Design the fixed track of a small linear guide, 3,000 a year, on which two rows of crossed rollers, 2.5 mm in diameter, run 17 mm apart and 5 mm below the housing's seat. The seat is 16.1 mm wide between ribs; M4 screws come down through it at 8.5 and 41.5 mm from the track's rear end, and a 7 mm bolt head must pass at 31.5 mm. Facing raceways stand 1 mm away; they reach from 15 mm behind that rear end to 37 mm ahead of it and then move forward 30.5 mm, while a 35 mm roller cage must always fit between the closed ends, the worst roller presses with about 190 N, and the moving table's floor lies 8.7 mm below the seat.

At 190 N on 1.5 mm of flank a roller presses with about 1,900 MPa, which calls for hardened steel. I use O1 tool steel, milled soft from flat bar, with induction hardened raceways, then ground and blackened.

- **Section:** 16 x 8 mm. The width leaves the 1 mm gap to the facing raceways, and the height clears the table's floor by 0.7 mm.
- **Length:** 52 mm. With the table fully forward, 36.5 mm remain between the closed ends for the 35 mm cage.
- **Raceways:** 90° grooves, each with a 0.4 mm slit at the root where the grinding wheel runs out, and a conical lead-in at both ends for feeding in the rollers.
- **Holes:** two M4 threads right through, an 8 mm hole for the bolt head, and two M2.5 threads in each end for the plates that close the raceways.

The part in CadQuery (millimetres):

```python
"""Rail. The origin lies on the rear end, level with the raceways."""

import math
import cadquery as cq

PITCH = {2.5: 0.45, 3: 0.5, 4: 0.7, 5: 0.8}
TAP_DRILL = {2.5: 2.05, 3: 2.5, 4: 3.3, 5: 4.2}
MOUTH = {2.5: 2.8, 3: 3.4, 4: 4.5, 5: 5.6}
CHIP_ROOM = 2  # pitches of drilled hole under a blind thread
DRILL_POINT = 140
EDGE = 0.3  # lead-in chamfers
SEAT_Z = 13.5
MOUNT_Y = (15, 55)
BOLT_SEAT_D = 8
RAIL_SCREW_Y = (32, 65)
RACE_Z = 8.5
ROLLER_D = 2.5
RACE_GAP, ROOT_W, ROOT_X = 1, 0.4, 1.8  # gap between rail and facing raceways; relief slit, and its floor from the rollers' centre line
RACE_MOUTH_D = 3.4  # lead-in at both ends of each raceway
VEE = ROLLER_D / math.sqrt(2)  # from the rollers' centre line to the apex of a V
RAIL_Y, RAIL_L, RAIL_W, RAIL_H = 23.5, 52, 16, 8
ROW_X = (RAIL_W + RACE_GAP) / 2
STOPPER_M = 2.5
RAIL_STOPPER_PITCH = 8.4
STOPPER_THREAD = 5.5
RAIL_SCREW = (4, 20)
SIDES = (-1, 1)


def point_depth(d):
    return d / 2 / math.tan(math.radians(DRILL_POINT / 2))


def revolved(corners):
    """A round piece about Y from its half section (radius, y)."""
    return cq.Workplane("XY").polyline(corners).close().revolve(360, (0, 0, 0), (0, 1, 0))


def tapped_hole(m, thread):
    """The room of a countersunk blind thread with its drill point, from y = 0 towards +y."""
    r, core, top = m / 2, TAP_DRILL[m] / 2, MOUTH[m] / 2
    drilled = thread + CHIP_ROOM * PITCH[m]
    tip = drilled + point_depth(2 * core)
    return revolved(
        [(0, 0), (top, 0), (r, top - r), (r, thread), (core, thread), (core, drilled), (0, tip)]
    )


def raceways():
    """The square rooms of the roller rows, with a slit at both roots in which the grinding wheel runs out."""
    rows = [(s * ROW_X, 0) for s in SIDES]
    vees = cq.Workplane("XZ").pushPoints(rows).polygon(4, 2 * VEE).extrude(-RAIL_L)
    slits = cq.Workplane("XZ").pushPoints(rows).rect(2 * ROOT_X, ROOT_W).extrude(-RAIL_L)
    return vees.union(slits)


def raceway_mouth():
    """The room of a raceway's lead-in, from y = 0 towards +y."""
    return revolved([(0, 0), (RACE_MOUTH_D / 2, 0), (0, RACE_MOUTH_D / 2)])


top = SEAT_Z - RACE_Z
rail = (
    cq.Workplane("XZ")
    .center(0, top - RAIL_H / 2)
    .rect(RAIL_W, RAIL_H)
    .extrude(-RAIL_L)
    .edges("|Y")
    .chamfer(EDGE)
    .cut(raceways())
)

seat = cq.Workplane("XY", origin=(0, 0, top))
rail = (
    rail.copyWorkplane(seat)
    .pushPoints([(0, y - RAIL_Y) for y in RAIL_SCREW_Y])
    .cskHole(RAIL_SCREW[0], MOUTH[RAIL_SCREW[0]], 90)
)
rail = (
    rail.copyWorkplane(seat)
    .pushPoints([(0, MOUNT_Y[1] - RAIL_Y)])  # lets a through bolt's head pass
    .cskHole(BOLT_SEAT_D, BOLT_SEAT_D + 2 * EDGE, 90)
)

for s in SIDES:
    for room in (
        tapped_hole(STOPPER_M, STOPPER_THREAD).translate((s * RAIL_STOPPER_PITCH / 2, 0, 0)),
        raceway_mouth().translate((s * ROW_X, 0, 0)),
    ):
        rail = rail.cut(room).cut(room.mirror("XZ", (0, RAIL_L / 2, 0)))

result = rail
```
